Background: floor of a wall-hung electrical cabinet. Up to 24 supply cables enter through it, by holes that the installer cuts on site.

Dimensions run across from the middle, forward from the back's outer face, and up from the walls' lower edge.

- Side walls: inner faces 379.5 mm each way. Each has six 5 mm holes, 17 mm up, from 42 to 422 mm forward at 76 mm pitch.
- Back: inner face 2 mm forward. Rivet heads begin 53 mm up.
- Front: the side walls' flanges end in a plane 437 mm forward. Gutter lips, with inner faces 356.5 mm each way, run on to the cover's back at 452.5 mm.
- A sealing tab with a foot 50 mm wide needs a flat seat in the 437 mm plane, mid-width, 5.5 to 16.5 mm up.
- Outdoors in rain: splash behind the cover must stay out, and water inside must drain.
- 1,200 a year.

The installer chooses where the cables enter, so the floor is left blank apart from its drains. It has to meet three walls and close the front against rain.

At 1,200 a year a large press tool doesn't pay. The floor is laser-cut from 2 mm galvanised sheet, folded and powder-coated.

- **Side and back rims** stand 32 mm high, clear of the rivet heads at 53. The side rims lie flat on the walls and repeat their six 5 mm holes, about halfway up the flat.
- **The front rim** lies in the plane of the wall flanges and gives the sealing tab its flat seat. At the top it turns forward as far as the cover's back, so splash from below meets a lip. It is 712 mm long, which leaves 0.5 mm to the gutter lip at each end.
- **Four 6 mm holes** near the corners drain whatever water still gets in.

The part in FreeCAD (millimetres):

```python
"""Bottom."""

import math
import FreeCAD as App
import Part
from FreeCAD import Vector

WIDTH = 767
BODY_T = 2
HALF = WIDTH / 2 - BODY_T
INSIDE = HALF - BODY_T
BODY_Z, FLANGE_Y = 4, -437
GUTTER_X = 357.5  # upturned lip behind the covers
BOTTOM_RIM = 32
SEAM_Y = [-42 - 76 * i for i in range(6)]
BOTTOM_RIVET_Z = 21
RIVET_HOLE = 5
WEEP_D, WEEP_HOLES = 6, [(s * 350, y) for s in (-1, 1) for y in (-30, -410)]  # drain the bottom
FACE_Y = -454
COVER_T = 1.5


def band(points, radius, offsets):
    """The strip between two offsets (to the left) of a line through points, whose corners have that radius."""
    points = [Vector(px, py, 0) for px, py in points]
    ways = [(b - a).normalize() for a, b in zip(points, points[1:])]
    lefts = [Vector(-way.y, way.x, 0) for way in ways]
    edges = []
    for off in offsets:
        last = points[0] + lefts[0] * off
        for corner, before, after in zip(points[1:], lefts, lefts[1:]):
            hand, middle = math.copysign(radius, before.cross(after).z), (before + after).normalize()
            centre = corner + middle * (hand / middle.dot(before))
            arc = [centre + side * (off - hand) for side in (before, middle, after)]
            edges.append(Part.LineSegment(last, arc[0]).toShape())
            edges.append(Part.Arc(*arc).toShape())
            last = arc[2]
        edges.append(Part.LineSegment(last, points[-1] + lefts[-1] * off).toShape())
    for end in (0, -1):
        edges.append(Part.LineSegment(*[points[end] + lefts[end] * off for off in offsets]).toShape())
    return Part.Face(Part.Wire(Part.sortEdges(edges)[0]))


def folded(points, t):
    """The section of a sheet along its middle line; the inner bend radius is one thickness."""
    return band(points, t + t / 2, (-t / 2, t / 2))


def about(size, middle=0):
    return middle - size / 2, middle + size / 2


def along(axis, sketch, limits):
    """Extrudes a sketch between two limits. Along X it lies in (Y, Z), along Y in (X, Z)."""
    low, high = sorted(limits)
    way, turn = {
        "X": (Vector(1, 0, 0), App.Rotation(Vector(1, 1, 1), 120)),
        "Y": (Vector(0, 1, 0), App.Rotation(Vector(1, 0, 0), 90)),
    }[axis]
    placed = sketch.transformed(App.Placement(way * low, turn).toMatrix())
    return placed.extrude(way * (high - low))


def make_bottom():
    """Blank floor for the installer's conduit holes; its front rim carries the gutter on"""
    m, x, y = BODY_T / 2, INSIDE - BODY_T / 2, FLANGE_Y + BODY_T / 2
    floor = along("Y", folded([(-x, BOTTOM_RIM), (-x, m), (x, m), (x, BOTTOM_RIM)], BODY_T), (FLANGE_Y + 2 * BODY_T + 1, -3 * BODY_T))
    back = along("X", folded([(-m - BODY_T, BOTTOM_RIM), (-m - BODY_T, m), (-20, m)], BODY_T), about(2 * INSIDE - 4 * BODY_T))
    front = along("X", folded([(y + 20, m), (y, m), (y, BOTTOM_RIM + m), (FACE_Y + COVER_T, BOTTOM_RIM + m)], BODY_T), about(2 * GUTTER_X - 3))
    bottom = floor.fuse(back).fuse(front).removeSplitter()
    for seam_y in SEAM_Y:
        start = Vector(-WIDTH / 2, seam_y, BOTTOM_RIVET_Z - BODY_Z)
        bottom = bottom.cut(Part.makeCylinder(RIVET_HOLE / 2, WIDTH, start, Vector(1, 0, 0)))
    for weep_x, weep_y in WEEP_HOLES:
        bottom = bottom.cut(Part.makeCylinder(WEEP_D / 2, BODY_T, Vector(weep_x, weep_y, 0)))
    return bottom


result = make_bottom()
Part.show(result)
```
